Sheet-steel cover panels, 1.5 mm thick, are held to a cabinet's frame by M4 socket-head screws, with heads 7 mm across and 4 mm high. The frame's face lies 22 mm behind the panel's outer face. Each screw needs a fitting, fixed to the inside of the panel round a 10 mm hole, that sinks the head below the outer surface and keeps a tightened screw from pulling the sheet inwards. The screw is 25 mm long and should enter the frame by at least 8 mm. Panels come off for service, indoors. At 22 to a machine, 660 are used a year.

One turned piece can be both a recess for the head and a solid spacer to the frame. S235 bar is chosen because it welds readily to the panel, and both are then coated together.

The cup is 20.5 mm long: with the 1.5 mm sheet it exactly fills the 22 mm to the frame. The screw therefore clamps steel against steel, and the panel stays flat however hard it is tightened.

A 10 mm bore continues the panel's hole and ends 4 mm inside the cup, 5.5 mm below the outer face. The 4 mm head then lies 1.5 mm under the surface, with 1.5 mm of room round it. From that seat a 4.5 mm hole runs on for the screw, which enters the frame by 25 - 16.5 = 8.5 mm.

The outside is 16 mm across, which gives a 3 mm wide ring to weld to the sheet. The cup is projection-welded, which spares the panel's outer face. If this ring were flat, the current would spread over its 120 mm2 and not weld it soundly. A turned ridge therefore gathers the current, 13 mm across, 0.6 mm high and with sides at 90 degrees to each other; it melts down in the weld, so the 20.5 mm is measured without it.

The model, in build123d:

```python
"""Screw cup. z = 0 is the end welded to the sheet, 1.5 mm behind the panel's outer face; z points to the frame."""

from build123d import *

SHEET = 1.5
SKIN = 22
CUP_D, CUP_BORE, CUP_SINK = 16, 10, 5.5  # recess of a panel screw
RIDGE_D, RIDGE = 13, 0.6  # weld ridge: across its crest, and high; it stands out below z = 0, and melts down in the weld
CLEARANCE = {3: 3.4, 4: 4.5, 5: 5.5, 6: 6.6, 8: 9, 16: 17.5}


def turned(*corners):
    """Revolves an outline of (diameter, z) corners about z."""
    with BuildSketch(Plane.XZ) as outline:
        with BuildLine():
            Polyline(*((d / 2, z) for d, z in dict.fromkeys(corners)), close=True)
        make_face()
    revolve(outline.sketch, Axis.Z)


long, seat = SKIN - SHEET, CUP_SINK - SHEET
with BuildPart() as part:
    turned((CUP_BORE, 0), (RIDGE_D - 2 * RIDGE, 0), (RIDGE_D, -RIDGE), (RIDGE_D + 2 * RIDGE, 0), (CUP_D, 0), (CUP_D, long - 0.5), (CUP_D - 1, long), (CLEARANCE[4], long), (CLEARANCE[4], seat), (CUP_BORE, seat))

result = part.part
```
